We need the left outer wall of a foam-filled freezer cabinet, 1,500 a year. The whole freezer should stay under 250 kg, so weight counts.

Datum: the middle of the cabinet's front face, y rearward, z up. The wall's outer face is at x -413.

- Roof underside z 759 and back sheet's inner face y 849; both are spot welded to the wall.
- Deck top z -759. M6 screws come up through it at x -396, y 130 and 730, when the inside is already foamed.
- A plastic frame closes the front, with legs that reach 22 mm back along wall, roof and deck.
- A vacuum panel, 30 thick, is glued to the wall from y 120 to 745, z ±745. Foam fills the rest and bonds to the wall; a fixture supports it meanwhile.
- The door's latch pulls 450 N forward on a striker, held by M6 screws at y 60, z -12 and 20, into a tapped plate behind the wall.

Once the foam has set, wall, foam and liner work as one thick panel, so the skin can be thin: 1 mm DC01. The face alone weighs 1.52 × 0.85 × 0.001 × 7,850 = 10 kg, and a second millimetre would add as much again. It is laser-cut, folded, and powder coated after welding.

Top, bottom and rear edges turn in by 30 mm, to lie flat on roof, deck and back sheet. That is no deeper than the vacuum panel, so the steel stays out near the warm skin. The front edge is plain, and the top and bottom flanges start at y 23, behind the frame's 22 mm legs.

Nobody can reach a nut inside the foam, so the bottom flange has two 8.7 mm holes for clinched M6 nuts.

Two 6.6 mm holes let the striker's screws through to the tapped plate, as 1 mm sheet would not hold their threads. If the screws bear on the sheet, 450 N gives 450 / (2 × 6 × 1) = 38 MPa.

The model, in build123d:

```python
"""Left wall."""

from build123d import *

LEFT = (-1, 0, 0)
UP = (0, 0, 1)
BOTH, CUT = (-1, 1), Mode.SUBTRACT
WIDTH = 826
DEPTH = 850
BODY_H = 1520
SKIN = 1
HW, HH = WIDTH / 2, BODY_H / 2
IH = HH - SKIN
FLANGE = 30
FRAME_LEG = 22
DECK_BOLTS = [(s * 396, y) for s in BOTH for y in (130, 730)]
SCREW_PITCH = 32
HINGE_T = 10
HINGE_Z = 615
HINGE_SCREW = 68
BARREL_D = 26
BARREL_H = 47
BUSH_FLANGE = 3
HINGE = (HW + HINGE_T + BARREL_D / 2, 6)
PIVOT = (-35, 4)
PLATE_SCREW_Y = -78
PLATE_SCREW_Z = (-5, 90)
STRIKER_SCREW_Y = 60


def facing(point, way):
    return Plane(point, z_dir=way).location


LEAF_Z = (BUSH_FLANGE + BARREL_H) / 2
WALL_PADS = [(HINGE[1] + HINGE_SCREW, s * HINGE_Z - LEAF_Z) for s in BOTH]
DOOR_PADS = [(HINGE[1] - HINGE_SCREW, s * HINGE_Z + LEAF_Z) for s in BOTH]
LATCH_PADS = [(PLATE_SCREW_Y, z) for z in PLATE_SCREW_Z]
WALL_SCREWS, DOOR_SCREWS, LATCH_SCREWS = ([(y + s * SCREW_PITCH / 2, z) for y, z in pads for s in BOTH] for pads in (WALL_PADS, DOOR_PADS, LATCH_PADS))
STRIKER_SCREWS = [(STRIKER_SCREW_Y, PIVOT[1] + s * SCREW_PITCH / 2) for s in BOTH]


def about(middle, size):
    return middle - size / 2, middle + size / 2


def rods(d, points, way, length, mode=Mode.ADD):
    with Locations(*[facing(p, way) for p in points]):
        Cylinder(d / 2, length, align=(Align.CENTER, Align.CENTER, Align.MIN), mode=mode)


def holes(d, points, way, depth=6):
    rods(d, points, way, depth, CUT)


def folded(plane, corners, t, span, radius=None):
    """Sheet that lies left of a line of corners, bent at a radius of one thickness."""
    r, points, sign = radius or t, [Vector(p) for p in corners], sum(plane.z_dir)
    left = [Vector(UP).cross(b - a).normalized() for a, b in zip(points, points[1:])]
    with BuildSketch(plane.offset(sign * span[0])) as section:
        with BuildLine():
            for depth in (0, t):
                arc = [points[0] + left[0] * depth]
                for p, a, b in zip(points[1:], left, left[1:]):
                    start, bend = arc[-1], r + t if a.cross(b).Z > 0 else -r
                    centre = p + (a + b) * (bend / (1 + a.dot(b)))
                    arc = [centre - n * (bend - depth) for n in (a, (a + b).normalized(), b)]
                    Line(start, arc[0])
                    ThreePointArc(*arc)
                Line(arc[-1], points[-1] + left[-1] * depth)
            for k in (0, -1):
                Line(points[k], points[k] + left[k] * t)
        make_face()
    extrude(section.sketch, span[1] - span[0], dir=plane.z_dir * sign)


side = -1

with BuildPart() as wall:
    folded(Plane.XZ, [(HW - FLANGE, -IH), (HW, -IH), (HW, IH), (HW - FLANGE, IH)], SKIN, (FRAME_LEG + 1, DEPTH - 3 * SKIN))
    folded(Plane.XY, [(HW, 0), (HW, DEPTH - SKIN), (HW - FLANGE, DEPTH - SKIN)], SKIN, about(0, 2 * IH - 4 * SKIN))
    holes(8.7, [(x, y, -IH) for x, y in DECK_BOLTS if x > 0], UP)
    holes(6.6, [(HW, *p) for p in (WALL_SCREWS if side > 0 else STRIKER_SCREWS)], LEFT)
    if side < 0:
        mirror(about=Plane.YZ, mode=Mode.REPLACE)

result = wall.part
```
